- Closes a coolant filter that lies on its side, and holds the element's outer end.
- Datum: the face of the housing's ISO 2852 ferrule for 114.3 mm tube: rim 130 mm, gasket groove 122, bore 106.3. The clamped gasket leaves 1.7 mm between faces.
- The two-bolt clamp bears on a 20 degree taper behind each rim and reaches in to 118 mm across.
- Element: cage bore 70 mm, with a rubber end ring 6 mm thick, 68.4 inside and 80 outside. The ring must be pressed to 4.8 mm, its outer face 14.3 mm inside the ferrule's face.
- A G1/4 bleed valve must vent the element.
- A handle of 8 mm rod is welded outside, feet 76 mm apart.
- 9 bar; 25% propylene glycol. The lid must stay put while the clamp goes on.
- 1,200 a year.

Everything that seals or centres is round, so this is one turning in stainless 304 from 140 mm bar, with the rim, groove and pilot in line. The handle is welded on and the whole passivated.

The rim is 130 mm with the taper behind it, and the body behind that is 112 mm, which clears the clamp by 3 mm a side. A pilot of 105.7 mm enters the ferrule with 0.3 mm all round. It is 16 mm long, so it carries the lid until the clamp is on, and its end presses the element's ring at the right depth. A 69.8 mm spigot, 8 mm long, grips the ring and reaches into the cage, so lid and element come out together.

Pressure pushes with 0.9 x 8,875 = 8 kN. Even a plain 12 mm disc, held at its rim, would see only about 28 MPa, and this is 28 mm thick inside the pilot. The price is 2.4 kg to lift. The bleed hole is tapped through, 22 mm above centre, near the top of the element's bore.

The model, in OpenSCAD:

```openscad
// Filter lid. z = 0 is its outer face, +z runs into the filter and +y is up; once clamped, the ferrule's face lies at z = 13.7.

$fn = 96;

MAIN_D = 114.3;
MAIN_WALL = 4;
G14_D = 13.16;
RIM_T = 2.85;
RIM_ANGLE = 20;
GROOVE_R = 2;
GROOVE_DEPTH = 1.6;
RIM_D = 130;
GROOVE_D = 122;
LID_T = 12;
PILOT_L = 16;
SPIGOT_L = 8;
ELEMENT_BORE = 70;
VENT_R = 22;
eps = 0.01;

// A clamp rim that ends at face, with its tapered back.
function rim(d, across, face) = [
    [d, face - RIM_T - (across - d) / 2 * tan(RIM_ANGLE)],
    [across, face - RIM_T],
    [across, face]
];

function bore(d, wall) = d - 2 * wall;

// the pilot centres the lid in its ferrule, and carries it until it is clamped
PILOT_D = bore(MAIN_D, MAIN_WALL) - 0.6;
PILOT_END = LID_T + PILOT_L;

// [diameter, z]
FILTER_LID = [
    [0, 0],
    [112, 0],
    each rim(112, RIM_D, LID_T),
    [PILOT_D, LID_T],
    [PILOT_D, PILOT_END - 4],
    [PILOT_D - 5, PILOT_END],
    [ELEMENT_BORE - 0.2, PILOT_END],
    [ELEMENT_BORE - 0.2, PILOT_END + SPIGOT_L],
    [0, PILOT_END + SPIGOT_L]
];

module groove() {
    translate([GROOVE_D / 2, LID_T + GROOVE_R - GROOVE_DEPTH])
        circle(r = GROOVE_R, $fn = 48);
}

difference() {
    rotate_extrude($fn = 180)
        difference() {
            polygon([for (p = FILTER_LID) [p[0] / 2, p[1]]]);
            groove();
        }

    translate([0, VENT_R, -eps])
        cylinder(d = G14_D, h = PILOT_END + SPIGOT_L + 2 * eps);
}
```
